- Left half of the tilting lens head of a small aircraft's camera.
- Datum: centre of the tilt axis (along x); joint plane x = 0, this half toward -x, lens toward -y, z up.
- Lens module, shared with the right half: 8.4 mm square, 7 mm deep, front at y = -18.9, lens barrel 6.8 mm. A 6 mm wide flex leaves its back and rises into the housing at every tilt.
- Housing: slot wall at x = -8.7, roof at z = 7.6; a round bearing of 6.25 mm through its 1 mm wall. Free behind that to x = -12.
- Right half: a 1.25 mm locating hole at y = -6, z = -4.9, 2.5 mm deep, and a pilot for a 1.4 x 5 mm screw at y = -15.6, z = -10.5, driven from the left.
- Turns 90°, from level to down, driven through the right half with up to 30 mN·m.
- 100,000 a year.

The head must wrap the module, turn in a narrow slot and let the flex out. Splitting it on the lens's middle plane lets the module drop in sideways, and makes this half a simple ABS moulding with 1 mm walls, drawn along x. Only the wall that slopes from the drum down to the chin is thicker, up to 1.6 mm at the chin.

Round the axis the body is a drum of 7.2 mm radius, 0.4 mm clear of the roof. In front it becomes a flat face at y = -20, with a chin below that gives the screw its place clear of the module. The side lies at x = -8.3, 0.4 mm from the slot's wall.

A trunnion of about 5.8 mm reaches x = -11, right through the bearing wall. It is hollow, to keep the plastic thin.

Tapered ribs wedge the module from below and above as the halves close; a third stops it from behind, with 0.03 mm free. A window behind the axis, 3.5 mm wide on this side, frees the flex through the whole tilt.

A 1.15 mm peg locates the halves. The screw's head sits in a 3.1 mm well on 1 mm of floor.

The part in CadQuery (millimetres):

```python
"""Camera head left."""

import math
import cadquery as cq

SMALL = 1.4  # tapping screws
CLEAR = {SMALL: 1.6}
WELL = {SMALL: 3.1}
SEAT_T = 1
CASE_WALL = 1
SLOT_HALF = 8.7
HEAD_HALF, HEAD_R, HEAD_FACE, CHIN_HALF, CHIN_Z = 8.3, 7, -20, 5, -17.5
TRUNNION_D, LENS_D = 6, 6.8
HEAD_SCREW_AT, HEAD_PEG_AT = (-15.6, -10.5), (-6, -4.9)
SENSOR_W, SENSOR_L = 8.4, 7
FLEX_W = 6


def polar(r, angle):
    return r * math.cos(math.radians(angle)), r * math.sin(math.radians(angle))


def peg(tip, root, d, draft=0.6):
    """A round boss or core pin, d across at its tip, that widens toward its root."""
    way = cq.Vector(root) - cq.Vector(tip)
    if not draft:
        return cq.Solid.makeCylinder(d / 2, way.Length, cq.Vector(tip), way)
    return cq.Solid.makeCone(d / 2, d / 2 + way.Length * math.tan(math.radians(draft)), way.Length, cq.Vector(tip), way)


def fin(xs, ys, zs, draft=0.6):
    """A rib or block of these spans at its tip. Along x the span runs from the tip to the root, toward which it widens."""
    tip, root = xs
    wires = []
    for level, grow in ((tip, 0), (root, abs(root - tip) * math.tan(math.radians(draft)))):
        (a0, a1), (b0, b1) = ((min(s) - grow, max(s) + grow) for s in (ys, zs))
        corners = [cq.Vector(level, *p) for p in ((a0, b0), (a1, b0), (a1, b1), (a0, b1))]
        wires.append(cq.Wire.makePolygon(corners, close=True))
    return cq.Solid.makeLoft(wires, True)


def both(half):
    return -half, half


def head_body(inset=0):
    """One side of the lens head, toward +x: a drum about the axis, a flat face and a chin."""
    r, face, half = HEAD_R + 0.2 - inset, HEAD_FACE + inset, HEAD_HALF - inset
    drum = (
        cq.Workplane("YZ")
        .moveTo(0, r)
        .lineTo(face, r)
        .lineTo(face, CHIN_Z - 1 + inset)
        .lineTo(HEAD_FACE + 5 - 1.4 * inset, CHIN_Z - 1 + inset)
        .lineTo(*polar(r, -45))
        .threePointArc((r, 0), (0, r))
        .close()
        .extrude(HEAD_HALF + 1, taper=0.6)
    )
    corners = [(CHIN_HALF - 0.8 * inset, CHIN_Z + inset + 0.05), (half, -4 + 0.1 * inset), (half, HEAD_R - inset - 0.1)]
    start = (-1, HEAD_R - inset + 0.05)
    front = cq.Sketch().polygon([start, (-1, CHIN_Z + inset - 0.05), *corners, start])
    for corner, radius in zip(corners, (2.5, 8, 6.5)):
        front = front.reset().vertices(cq.selectors.NearestToPointSelector((*corner, 0))).fillet(radius - inset)
    return drum.intersect(cq.Workplane("XZ").placeSketch(front.reset()).extrude(25, both=True))


def flex_window():
    """The flex rises through it into the case, at any tilt."""
    return (
        cq.Workplane("YZ")
        .workplane(offset=-1)
        .polyline([(-1.2, -1.2), (HEAD_R + 2, -1.2), (HEAD_R + 2, HEAD_R + 2), (-1.2, HEAD_R + 2)])
        .close()
        .extrude(FLEX_W / 2 + 1.5, taper=0.6)
    )


def head_half(reach):
    half = (
        head_body()
        .faces("<Y").edges("not <X").fillet(0.8)
        .union(peg((reach, 0, 0), (HEAD_HALF - 3, 0, 0), TRUNNION_D - 0.2, draft=0.55))
        .cut(head_body(CASE_WALL))
    )
    back = HEAD_FACE + CASE_WALL + SENSOR_L + 0.08
    # the first stops the lens module from behind; the draft of the others wedges it from below and above
    ribs = (
        cq.Workplane(obj=fin((FLEX_W / 2 + 0.3, HEAD_HALF), (back, back + 0.95), both(HEAD_R)))
        .union(fin((0, HEAD_HALF), (HEAD_FACE, back + 0.5), (-SENSOR_W / 2 - 1, -SENSOR_W / 2)))
        .union(fin((0, HEAD_HALF), (back - 3.5, back - 2.5), (SENSOR_W / 2, HEAD_R)))
        .union(peg((0, *HEAD_SCREW_AT), (HEAD_HALF, *HEAD_SCREW_AT), WELL[SMALL] + 2.1))
        .union(peg((0, *HEAD_PEG_AT), (HEAD_HALF, *HEAD_PEG_AT), 3))
        .intersect(head_body(CASE_WALL / 2))
    )
    return (
        half.union(ribs)
        .cut(peg((0, HEAD_FACE - 1, 0), (0, HEAD_FACE + CASE_WALL + 0.3, 0), LENS_D + 0.15, draft=0))
        .cut(flex_window())
    )


def head_well():
    return peg((-SEAT_T, *HEAD_SCREW_AT), (-HEAD_HALF - 1, *HEAD_SCREW_AT), WELL[SMALL])


def make_camera_head_left():
    reach = SLOT_HALF + 2.3
    return (
        head_half(reach)
        .mirror("YZ")
        .union(peg((1.8, *HEAD_PEG_AT), (-0.5, *HEAD_PEG_AT), 1.15))
        .cut(peg((-reach - 1, 0, 0), (-1, 0, 0), 3.6))
        .cut(head_well())
        .cut(peg((1, *HEAD_SCREW_AT), (-2, *HEAD_SCREW_AT), CLEAR[SMALL], draft=0))
    )


result = make_camera_head_left()
```
